A toy penguin gets its beak as a separate piece in its own colour, pushed on by the child who builds it.

Requirements, in mm from the centre of its seat on the head:
- The seat is a flat-bottomed oval recess, 8.8 wide and 6.2 high.
- From it stands an oval post 2.4 long, with six small ribs that measure 4.5 × 2.3 over their tops and are meant to crush.
- A round pocket, 1.6 across and 0.9 deep, lies 2.05 below the centre and can take a moulding stub.
- The beak must not turn or drop off in play, and must have no sharp point.
- It may stand up to 7 out from the seat.
- 60,000 a year.

The post does the holding, so the beak needs only a matching socket. It is 4.4 × 2.2 mm with round ends, and squeezes the ribs by 0.1 mm across. Being oblong, it also stops the beak from turning. At 2.6 mm deep it leaves 0.2 beyond the post's end, so the back meets the seat first.

The back is an oval of 8.6 × 6.0 mm, 0.1 inside the recess all round. From there the beak narrows over 5 mm, slowly at first and then quickly. This leaves plastic round the socket and ends in a small blunt oval instead of a point.

It is injection-moulded in orange ABS, so the colour needs no paint. All sections shrink toward the tip, and the piece leaves a plain two-part mould. The gate can sit on the hidden back, over the pocket.

The part in FreeCAD (millimetres):

```python
"""Beak."""

import FreeCAD as App
import Part
from FreeCAD import Vector

RUN = 0.2
BEAK_W = 8.6
BEAK_H = 6.0
BEAK_LENGTH = 5.0
BEAK_POST = (4.4, 2.2, 2.4)


def make_beak():
    shares = [(0, 1), (0.2, 0.96), (0.42, 0.87), (0.64, 0.72), (0.83, 0.52), (0.95, 0.3), (1, 0.1)]
    sections = []
    for along, size in shares:
        ellipse = Part.Ellipse(Vector(0, 0, along * BEAK_LENGTH), size * BEAK_W / 2, size * BEAK_H / 2)
        sections.append(Part.Wire([ellipse.toShape()]))
    beak = Part.makeLoft(sections, True, False, False, 8)

    r = BEAK_POST[1] / 2
    x = BEAK_POST[0] / 2 - r
    slot = Part.Wire([
        Part.LineSegment(Vector(-x, -r, 0), Vector(x, -r, 0)).toShape(),
        Part.Arc(Vector(x, -r, 0), Vector(x + r, 0, 0), Vector(x, r, 0)).toShape(),
        Part.LineSegment(Vector(x, r, 0), Vector(-x, r, 0)).toShape(),
        Part.Arc(Vector(-x, r, 0), Vector(-x - r, 0, 0), Vector(-x, -r, 0)).toShape(),
    ])
    post = Part.Face(slot).extrude(Vector(0, 0, BEAK_POST[2] + RUN))
    return beak.cut(post)


result = make_beak()
Part.show(result)
```
